Please design the rear half of a toy robot's body and legs, 100,000 a year. Measure in mm from seam plane, centreline and floor.

Front half: seam outline 81 wide over the legs, 34 to 94 high; 4.6 mm screw bosses at (±21, 72.5) and (±33, 43), ending 14 and 6 ahead of the seam, for 2.3 x 8 tapping screws with 4.4 mm heads. Arm journals: 12.8 diameter, on axes through (±37.3, 82.7) rising outward 18°, 7.7 to 11 inboard of those points, then a 16 mm flange. Foot necks: 19.6 wide about ±24.3, reaching 13.3 back. Motor cradles: 22.6 deep, 17.6 wide, at ±19.2; steady them at height 63. Speaker: 23 diameter, height 53.5. Charge board: face 15.8 back, holes (±12.5, 69.8) shared with the battery box's 1.2 mm tabs, socket height 73.4, plug 6.9 x 1.8, grip 10.5 x 7; from behind, receiver right and lamp left at (±11.4, 76.7). The helmet clasps an 18 mm neck between 89.4 and 92.2.

It must survive an 850 mm drop.

A drop-proof shell with this many seats, at this volume, means injection-moulded ABS. Everything is drawn square to the seam, so a plain two-plate mould makes it. Walls are 1.5 mm with 1.5° of draft, or 0.7° on the leg floors, and the leg halves are part of the shell, which saves joints.

Screw wells reach 0.8 mm past the ends of the front's bosses, so they locate the halves as well as clamp them. The wall is about doubled at each arm journal, to give the 13 mm bore some length. Half openings in the leg floors admit the foot necks.

A forked rib at height 63 wraps each motor cradle with 0.1 mm of play. A 1.2 mm thick ring with a 23.2 mm bore centres the speaker over nineteen 1.8 mm holes, and a notch lets its leads out. The plug's grip enters an 11.2 x 8.8 mm pocket, with an 8.4 x 3.6 mm window in its floor for the shell.

The model, in CadQuery:

```python
"""Torso back. x runs to the right as seen from behind, y up from the floor, and z back from the seam."""

import math
import cadquery as cq

WALL = 1.5
DRAFT = 1.5  # shells
RIB_DRAFT = 0.7  # bosses and ribs
FIT_DRAFT = 0.55  # pilot holes, bearings and seats
SHUT = 3  # openings, where steel shuts on steel
GAP = 0.1
PILOT_D, PILOT_DEPTH, CLEAR_D = 1.9, 7.4, 2.5
BOSS_D, WELL_D, WELL_BORE = 4.6, 7.0, 4.8
SEAT = 1.5  # plastic under a screw's head
SPIGOT = 0.8  # a boss enters its well this far, and so locates the halves
CHEST = [(0, 36), (9, 36), (17.5, 37.5), (23, 43), (25, 50), (26.5, 57), (30, 62.5), (33.6, 66), (32.8, 71), (30.5, 78), (28, 86), (26.3, 91.2),
         (21, 91.2), (11, 91.2), (0, 91.2)]
CHEST_MID, CHEST_FULL = 64, 15
CHEST_BACK = [(34, 20), (44, 24.5), (53, 26), (61, 26), (70, 25.7), (78, 24), (84, 20.5), (89, 16), (93, 11)]  # height, depth
CHEST_CROWN = 50  # the chest falls away sideways as 1 - (x / crown)^2
FACET = (20, 60, 27.5, 1.1, 0.14)  # the flank's bevel: x, height and depth of a point on it, fall outward and upward
LEG = [(34, 8.6, 40.2, 18.5), (38, 8, 40.6, 19), (44, 8.1, 40.1, 19), (51, 8.6, 38.2, 18.3), (57, 9.5, 35.6, 16.8), (62, 11, 32.6, 14),
       (66, 13, 29, 10)]  # height, inner x, outer x, depth
LEG_FULL = 3.2
SCOOP_R, SCOOP_Z = 31, 82.8
COLLAR_BACK, COLLAR_TOP = 20, 86.8
NECK_R, NECK_Z, STEM_R, STEM_TOP, NECK_FLANGE = 15.5, 89, 9, 92.2, 11.5
TORSO_SCREWS = [(21, 72.5, 14), (33, 43, 6)]
CHARGE_FACE = 15.8
CHARGE_Z = 73.4
CHARGE_SCREWS = [(-12.5, 69.8), (12.5, 69.8)]
REAR_EYE, CHARGE_LAMP = (11.4, 76.7, 7), (-11.4, 76.7, 3.3)  # x, height, and the hole in the back for the receiver and for the lamp
USB_WINDOW, USB_POCKET, USB_FLOOR = (8.4, 3.6), (11.2, 8.8), 22.3  # for a micro-B plug: shell 6.9 x 1.8, grip up to 10.6 x 8.5
SPEAKER_D = 23
SPEAKER_Z = 53.5
SPEAKER_SEAT = 19.5
SPEAKER_RING = 14.3
SPEAKER_NOTCH = 66
BOX_WALL = 1.2
SADDLE_X, SADDLE_Z, SADDLE_FROM, SADDLE_T = 7.6, 63, 3, 1
FOOT_X = 26
ANKLE = 33.9
HOOK_Y = 11.4
HOOK_T = 1.9
HOOK_IN = 11.5
HOOK_OUT = 8.1
MOTOR_X = 19.2
MOTOR_D = 20
MOTOR_FLATS = 15
CASE_WALL = 1.2
SHOULDER_X = 37.3
SHOULDER_Z = 82.7
SHOULDER_TILT = 18
SHOULDER_FLAT = 7.4
STUB_R = 6.5
STUB_FLANGE = 8
STUB_L = 3.6


def tan(degrees):
    return math.tan(math.radians(degrees))


def polar(r, degrees):
    return r * math.cos(math.radians(degrees)), r * math.sin(math.radians(degrees))


def both(points):
    """Each point and its mirror image across x = 0."""
    return [(s * p[0], *p[1:]) for p in points for s in (-1, 1)]


def whole(half):
    """An outline from its half, which begins and ends on the line of symmetry; counter-clockwise."""
    return half + [(-x, y) for x, y in half[-2:0:-1]]


def drafted(x, y, length, width, z0, z1, draft=RIB_DRAFT, r=0, level=None):
    """A prism from z0 up to z1 that narrows toward z1; it has its drawn size at level (z0 if left out)."""
    level = z0 if level is None else level
    sections = []
    for z in (z0, z1):
        inset = tan(draft) * (z - level)
        wire = cq.Workplane("XY", origin=(x, y, z)).rect(length - 2 * inset, width - 2 * inset).val()
        sections.append(wire.fillet2D(r - inset, wire.Vertices()) if r else wire)
    return cq.Workplane(obj=cq.Solid.makeLoft(sections, True))


def turned(profile, at=(0, 0), along=(0, 0, 1)):
    """A solid of revolution from (radius, length) points, closed on the axis."""
    radial = cq.Vector(0.6, 0.8, 0) if along[2] else cq.Vector(0, 0, -1)
    plane = cq.Plane(origin=(at[0], at[1], 0), xDir=radial, normal=radial.cross(cq.Vector(*along)))
    points = [(0, profile[0][1]), *profile, (0, profile[-1][1])]
    return cq.Workplane(plane).polyline(points).close().revolve(360, (0, 0, 0), (0, 1, 0))


def pin(at, d, z0, z1, draft=RIB_DRAFT):
    """A round of diameter d at z0 that widens toward z1."""
    return turned([(d / 2, z0), (d / 2 + abs(z1 - z0) * tan(draft), z1)], at)


def below(z=0.0):
    return cq.Workplane("XY", origin=(0, 0, z - 50)).box(400, 400, 100)


def table(rows, x):
    """A smooth curve through rows (x, value)."""
    def slope(i):
        (xa, a), (xb, b) = rows[max(i - 1, 0)], rows[min(i + 1, len(rows) - 1)]
        return (b - a) / (xb - xa)

    k = min(max(sum(r[0] <= x for r in rows) - 1, 0), len(rows) - 2)
    (x0, a), (x1, b) = rows[k], rows[k + 1]
    h, t = x1 - x0, (x - x0) / (x1 - x0)
    return (1 + 2 * t) * (1 - t) ** 2 * a + t * (1 - t) ** 2 * h * slope(k) + t * t * (3 - 2 * t) * b + t * t * (t - 1) * h * slope(k + 1)


def least(a, b, blend):
    """The lesser of two depths, with the crease between them rounded over blend."""
    return (a + b - math.hypot(a - b, blend)) / 2


def rounded(full, c, s):
    """Where the ray (c, s) meets the unit superellipse. full: 2 a circle, 20 nearly a square."""
    r = (c ** full + s ** full) ** (1 / full)
    return c / r, s / r


def quadrant(full, wide, high, count):
    """Points on a quarter superellipse, from (1, 0) nearly to (0, 1), closer where it turns."""
    def on(k):
        return rounded(full, *polar(1, 89 * k / 400))

    fine = [on(k) for k in range(401)]
    heading = [math.atan2(h ** (full - 1) / high, s ** (full - 1) / wide) for s, h in fine]
    run = [0]
    for a, b, u, v in zip(fine, fine[1:], heading, heading[1:]):
        run.append(run[-1] + math.hypot((b[0] - a[0]) * wide, (b[1] - a[1]) * high) + (v - u) * (wide + high) / 7)
    points = []
    for k in range(count):
        d = run[-1] * k / (count - 1)
        i = min(sum(v <= d for v in run) - 1, 399)
        points.append(on(i + (d - run[i]) / (run[i + 1] - run[i])))
    return points


def dome(corners, middle, depth, wall=0.0, rings=16, per=3):
    """A half shell's body, lofted from its rim on z = 0 to its crown. corners: (x, y, fullness), the control points of the rim,
    counter-clockwise; depth(x, y): the crown. With a wall it is the room inside, and reaches past the parting."""
    rim = []
    for i in range(len(corners)):
        for t in (k / per for k in range(per)):
            weights = ((1 - t) ** 3, 3 * t ** 3 - 6 * t * t + 4, -3 * t ** 3 + 3 * t * t + 3 * t + 1, t ** 3)
            rim.append([sum(w * corners[(i + j - 1) % len(corners)][c] for j, w in enumerate(weights)) / 6 for c in range(3)])

    def slope(f, x, y):
        return f(x + 0.5, y) - f(x - 0.5, y), f(x, y + 0.5) - f(x, y - 0.5)

    def crown(x, y):
        return depth(x, y) - wall * math.hypot(1, *slope(depth, x, y))

    centre, curves, past = cq.Vector(*middle, 0), [], 0.2 * (wall > 0)
    top, (gx, gy) = crown(*middle), slope(crown, *middle)
    for before, (x, y, full), after in zip(rim[-1:] + rim, rim, rim[1:] + rim[:1]):
        out = cq.Vector(after[1] - before[1], before[0] - after[0], 0).normalized()
        spoke = cq.Vector(x, y, 0) - out * wall - centre
        edge = centre + spoke
        rib, rise = [], crown(edge.x, edge.y)
        for s, h in quadrant(full, spoke.Length, rise, rings):
            p = centre + spoke * (s * (1 - h * rise * tan(DRAFT) / spoke.dot(out)))
            rib.append(cq.Vector(p.x, p.y, h * crown(p.x, p.y) - past * (1 - h)))
        rib[-1] = cq.Vector(p.x, p.y, top + gx * (p.x - centre.x) + gy * (p.y - centre.y))
        curves.append(cq.Wire.assembleEdges([cq.Edge.makeSpline(rib, parameters=list(range(rings)))]))
    skin = [face for face in cq.Solid.makeLoft(curves + curves[:1]).Faces() if face.geomType() == "BSPLINE"]
    ends = [cq.Face.makeFromWires(cq.Wire.assembleEdges([edge])) for face in skin for edge in face.Edges() if edge.IsClosed()]
    return cq.Workplane(obj=cq.Solid.makeSolid(cq.Shell.makeShell(skin + ends)).fix())


def boss(at, end, top=40):
    """The boss that a screw cuts into: its end is chamfered, to enter a well."""
    return turned([(BOSS_D / 2 - 0.3, end), (BOSS_D / 2, end + 0.3), (BOSS_D / 2 + (top - end) * tan(RIB_DRAFT), top)], at)


def pilot(at, end, depth=PILOT_DEPTH):
    return turned([(PILOT_D / 2 + 0.3, end - 1), (PILOT_D / 2 + 0.3, end), (PILOT_D / 2, end + 0.3),
                   (PILOT_D / 2 - depth * tan(FIT_DRAFT), end + depth)], at)


def well(at, end, top=40):
    """The tube that sinks a screw's head down to a boss which ends at end."""
    return pin(at, WELL_D, end - SPIGOT, top)


def well_bore(at, end, top=40):
    r = BOSS_D / 2 + GAP / 2
    return turned([(r + 0.3, end - SPIGOT - 0.1), (r, end - SPIGOT + 0.3), (r, end), (CLEAR_D / 2, end), (CLEAR_D / 2, end + SEAT),
                   (WELL_BORE / 2, end + SEAT), (WELL_BORE / 2 + (top - end) * tan(RIB_DRAFT), top)], at)


def chest_depth(x, z):
    x0, z0, d0, outward, upward = FACET
    face = table(CHEST_BACK, z) * (1 - (x / CHEST_CROWN) ** 2)
    flank = d0 - outward * (abs(x) - x0) - upward * (z - z0)
    return least(face, flank + 1, 3)


def leg_body(wall):
    """The half leg at +x: lofted upward through level sections, with draft on its underside."""
    def column(i, z):
        return table([(r[0], r[i]) for r in LEG], z)

    def size(i, sign, z):
        return column(i, z) - sign * wall * math.hypot(1, column(i, z + 0.5) - column(i, z - 0.5))

    sections, count = [], 9
    first, last = LEG[0][0] + wall * 1.1, LEG[-1][0] - wall
    for k in range(count):
        z = first + (last - first) * k / (count - 1)
        x0, x1, deep = size(1, -1, z), size(2, 1, z), size(3, 1, z)
        half, rise = (x1 - x0) / 2, tan(RIB_DRAFT) * (1 - 2 * k / (count - 1))
        side = [(half * s - deep * h * tan(DRAFT) * s, deep * h - 0.2 * (wall > 0) * (1 - h)) for s, h in quadrant(LEG_FULL, half, deep, 9)[:-1]]
        points = [cq.Vector((x0 + x1) / 2 + u, z + rise * w, w) for u, w in side + [(0, deep)] + [(-u, w) for u, w in side[::-1]]]
        sections.append(cq.Wire.assembleEdges([cq.Edge.makeSpline(points, parameters=list(range(len(points)))),
                                               cq.Edge.makeLine(points[-1], points[0])]))
    return cq.Workplane(obj=cq.Solid.makeLoft(sections))


def neck_body(reach, wall):
    """The collar's cone, the neck, and the flanged stem that the helmet closes round."""
    fall = (COLLAR_TOP - SCOOP_Z) / (reach - NECK_R)
    low = wall * math.hypot(1, fall)
    if wall:
        profile = [(reach - 2 * wall, SCOOP_Z - 5), (reach - 2 * wall, SCOOP_Z + 2 * wall * fall - low),
                   (NECK_R - wall, COLLAR_TOP + wall * fall - low),
                   (NECK_R - wall, NECK_Z - wall + 0.05), (STEM_R - wall, NECK_Z - wall + 0.35), (STEM_R - wall, STEM_TOP + 3)]
    else:
        profile = [(reach - 2, SCOOP_Z - 1.5), (reach + 0.3, SCOOP_Z - 0.3 * fall - 0.1), (NECK_R, COLLAR_TOP), (NECK_R, NECK_Z),
                   (STEM_R, NECK_Z + 0.35), (STEM_R, STEM_TOP),
                   (NECK_FLANGE, STEM_TOP + 0.12), (NECK_FLANGE, STEM_TOP + 1.4), (1, STEM_TOP + 1.9)]
    return turned(profile, along=(0, 1, 0)).cut(below(-0.2 * (wall > 0)))


def torso_body(wall=0.0):
    leg = leg_body(wall)
    return (
        dome([(x, z, CHEST_FULL) for x, z in whole(CHEST)], (0, CHEST_MID), chest_depth, wall, rings=26)
        .cut(pin((0, SCOOP_Z + SCOOP_R), 2 * (SCOOP_R + wall) - 1.3, -1, 35, DRAFT))
        .union(neck_body(COLLAR_BACK, wall))
        .union(leg)
        .union(leg.mirror("YZ"))
    )


def arm_axis(side):
    return (side * math.cos(math.radians(SHOULDER_TILT)), math.sin(math.radians(SHOULDER_TILT)), 0)


def torso_notches():
    """The shoulder bearings, and the openings that the feet hook into."""
    bearings = [turned([(STUB_R, -SHOULDER_FLAT - STUB_L - 1), (STUB_R, -SHOULDER_FLAT + 1)], (s * SHOULDER_X, SHOULDER_Z), arm_axis(s))
                for s in (-1, 1)]
    x, length = FOOT_X + (HOOK_OUT - HOOK_IN) / 2, HOOK_IN + HOOK_OUT + 2 * GAP
    top = HOOK_Y + HOOK_T + GAP
    ankles = [drafted(s * x, ANKLE + 0.5, length, 5, -1, top, SHUT, level=top) for s in (-1, 1)]
    return bearings + ankles


def torso_shell(posts):
    room = torso_body(WALL)
    for s in (-1, 1):  # the wall is doubled at each shoulder bearing
        room = room.cut(
            drafted(-SHOULDER_FLAT - STUB_L + 3.15, 0, 6, 2 * STUB_FLANGE + 3, -1, 25, -RIB_DRAFT)
            .rotate((0, 0, 0), (0, 0, 1), 90 - s * (90 - SHOULDER_TILT))
            .translate((s * SHOULDER_X, SHOULDER_Z, 0))
        )
    for post in posts:
        room = room.cut(post)
    shell = torso_body().cut(room)
    for notch in torso_notches():
        shell = shell.cut(notch)
    return shell


def speaker_holes():
    return [(0, SPEAKER_Z)] + [(x, SPEAKER_Z + z) for r, n in ((3.6, 6), (7.2, 12)) for x, z in (polar(r, 360 * k / n) for k in range(n))]


def saddle(side):
    """A forked rib round the top of a motor's cradle, so that the foot can't rock."""
    x, r, wide = side * MOTOR_X, MOTOR_D / 2 + 2 * GAP + CASE_WALL, MOTOR_FLATS + 4 * GAP + 2 * CASE_WALL
    lip = SADDLE_FROM + 1
    cradle = turned([(r, SADDLE_Z - 2), (r, SADDLE_Z + 2)], (x, 0), (0, 1, 0)).intersect(
        drafted(x, SADDLE_Z, wide, 6, 0, 15, FIT_DRAFT, level=7))
    return (
        drafted(side * (SADDLE_X + 15), SADDLE_Z, 30, SADDLE_T, SADDLE_FROM, 30, -FIT_DRAFT)
        .cut(cradle)
        .cut(drafted(x, SADDLE_Z, wide, 6, SADDLE_FROM - 0.1, lip + 0.2, 30, level=lip))
    )


def make_torso_back():
    screws = both(TORSO_SCREWS)
    wells = [well(s, -s[2]) for s in screws]
    r = SPEAKER_D / 2 + GAP
    notch = drafted(r, 0, 3, 5, SPEAKER_RING - 1, SPEAKER_SEAT - 2, SHUT)  # the leads' way out
    ring = (
        pin((0, SPEAKER_Z), 2 * r + 2.4, SPEAKER_RING, 30)
        .union(saddle(-1))
        .union(saddle(1))
        # the socket's hood
        .union(drafted(0, CHARGE_Z - 0.6, USB_POCKET[0] + 2.8, USB_POCKET[1] + 4.8, USB_FLOOR - 1.2, 30, -RIB_DRAFT, r=2))
        .cut(turned([(r + 0.2, SPEAKER_RING - 1), (r, SPEAKER_SEAT), (r - 1, SPEAKER_SEAT), (r - 1.2, 31)], (0, SPEAKER_Z)))
        .cut(notch.rotate((0, 0, 0), (0, 0, 1), SPEAKER_NOTCH).translate((0, SPEAKER_Z, 0)))
    )

    p = torso_shell(wells + [boss(s, CHARGE_FACE) for s in CHARGE_SCREWS] + [ring])
    for tube in wells:  # what reaches past the parting
        p = p.union(tube.intersect(below()))
    for s in screws:
        p = p.cut(well_bore(s, -s[2]))
    for s in CHARGE_SCREWS:
        p = p.cut(pilot(s, CHARGE_FACE, PILOT_DEPTH - BOX_WALL))

    p = p.cut(cq.Workplane("XY", origin=(0, 0, 20)).pushPoints(speaker_holes()).circle(1.8 / 2).extrude(10))
    # the window for the plug's shell, in the floor of a pocket for its grip
    p = p.cut(cq.Workplane("XY", origin=(0, CHARGE_Z, 20)).rect(*USB_WINDOW).extrude(10).edges("|Z").fillet(1))
    p = p.cut(drafted(0, CHARGE_Z, *USB_POCKET, USB_FLOOR, 30, -SHUT, r=2))
    for x, z, d in (REAR_EYE, CHARGE_LAMP):
        p = p.cut(cq.Workplane("XY", origin=(x, z, 18)).circle(d / 2).extrude(12))
    return p


result = make_torso_back()
```
